Background: a coat-hook back is a frame filled with 5 mm sheets. This is its left upright. Heights are in mm from its foot; all fittings lie 8 mm from its rear face.

- Room: 1367 mm between the seat's rear strip and the shelf above. The side panel sets the height, so this part must not bear on the strip.
- Outer edge, against the side panel: cam-bolt heads 24 in at 115, 685 and 1245; dowels 23 in, 32 below each.
- Inner edge: three rails centred at 31, 1063 and 1325.5. Each has a cam 24 mm inside its end and needs an M6 bolt, with 26 mm of reach into this part. Dowels stand 23 out, 16 above and below each bolt.
- The sheets lap 7.5 mm into the frame, with their backs 4.3 mm from its rear face, and must be free to move.
- Load at the middle rail: 100 N forwards and 100 N down.
- The front shows. Cams are 15 across and 12.5 high.
- Yearly need: 6,000.

Two sets of fittings meet in this upright, from the side panel and from the rails, and they set its width. A cam bore reaches 31.5 mm in from the outer edge and a rail's bolt hole 28 mm from the inner one. Together that is 59.5 mm, so at 62 mm they can't meet at any height.

The length is 1366 mm, which leaves 1 mm over the seat strip. I use 16 mm MDF, sized, slotted with a disc cutter, bored and painted.

The rail bolts screw into barrel nuts, in 10 mm bores 22 mm from the inner edge. Cams and nuts all go in from behind, so the front stays clean.

A slot 5.6 mm wide and 8 mm deep runs the full length of the inner edge, leaving the sheets 0.5 mm to move. It also cuts the dowel holes, which is why they are 24 mm deep: 15 mm of each dowel lies beyond the slot.

CAD program (CadQuery, mm):

```python
"""Left stile.

The heights below are from the floor, and the stile's foot is at 415.
It is drawn about the middle of its back face: y = 0 is halfway up, the
top is at +y and the inner edge at +x.
"""

import cadquery as cq

T = 16                              # painted MDF
EASE = 1.5                          # radius on the edges that show
HEIGHT = 1797
SEAT_H = 414
SLOT_W, SLOT_DEEP, SLOT_LIP = 5.6, 8, 4     # in the back frame
TOP_Z, FRAME_Z = HEIGHT - T, SEAT_H + 1
STILE_W = 62
TOP_RAIL = 81
LOWER_RAIL = 62
HOOK_RAIL_Z = 1478
RAIL_ZS = FRAME_Z + LOWER_RAIL / 2, HOOK_RAIL_Z, TOP_Z - TOP_RAIL / 2
CAM_D = 15
CAM_SET = 24
BORE_DEEP = 12.7
BOLT_HOLE = 8
NUT_D, NUT_H, NUT_SET, TIE_THREAD = 10, 13, 22, 26
PLAY = 0.2                          # a nut's bore is this much deeper than the nut
DOWEL_D, DOWEL_L, DOWEL_IN = 6, 35, 12
DEEP = DOWEL_L - DOWEL_IN + 1
SYSTEM = 32                         # the boring machine's pitch, between a dowel and its cam or its twin
STILE_CAM_ZS = (530, 1100, 1660)

# The stile lies on its back, with its length along y
STILE_L = TOP_Z - FRAME_Z
MID_Z = (FRAME_Z + TOP_Z) / 2
CAM_YS = [z - MID_Z for z in STILE_CAM_ZS]
TIE_YS = [z - MID_Z for z in RAIL_ZS]
STILE_DOWELS = [y - SYSTEM for y in CAM_YS]
RAIL_DOWELS = [y + s * SYSTEM / 2 for y in TIE_YS for s in (-1, 1)]


def face_holes(x, ys, d, depth):
    """Bores into the back face."""
    return cq.Workplane("XY").pushPoints([(x, y) for y in ys]).circle(d / 2).extrude(depth)


def edge_holes(x, ys, d, depth):
    """Bores along x from a long edge, halfway through the thickness."""
    plane = cq.Plane(origin=(x, 0, T / 2), xDir=(0, 0, -1), normal=(1, 0, 0))
    return cq.Workplane(plane).pushPoints([(0, y) for y in ys]).circle(d / 2).extrude(depth)


# A rectangular board with eased edges on the show face
stile = (
    cq.Workplane("XY")
    .rect(STILE_W, STILE_L)
    .extrude(T)
    .faces(">Z")
    .edges()
    .fillet(EASE)
)

# Slot for the beadboard, right along the inner edge
slot = (
    cq.Workplane("XY", origin=(STILE_W / 2, 0, SLOT_LIP))
    .rect(2 * SLOT_DEEP, STILE_L)
    .extrude(SLOT_W)
)

result = (
    stile
    .cut(slot)
    # cams and their bolts
    .cut(face_holes(-STILE_W / 2 + CAM_SET, CAM_YS, CAM_D, BORE_DEEP))
    .cut(edge_holes(-STILE_W / 2, CAM_YS, BOLT_HOLE, CAM_SET - 4))
    # nuts and their bolts
    .cut(face_holes(STILE_W / 2 - NUT_SET, TIE_YS, NUT_D, NUT_H + PLAY))
    .cut(edge_holes(STILE_W / 2, TIE_YS, BOLT_HOLE, -(TIE_THREAD + 2)))
    # dowels
    .cut(edge_holes(-STILE_W / 2, STILE_DOWELS, DOWEL_D, DEEP))
    .cut(edge_holes(STILE_W / 2, RAIL_DOWELS, DOWEL_D, -DEEP))
)
```
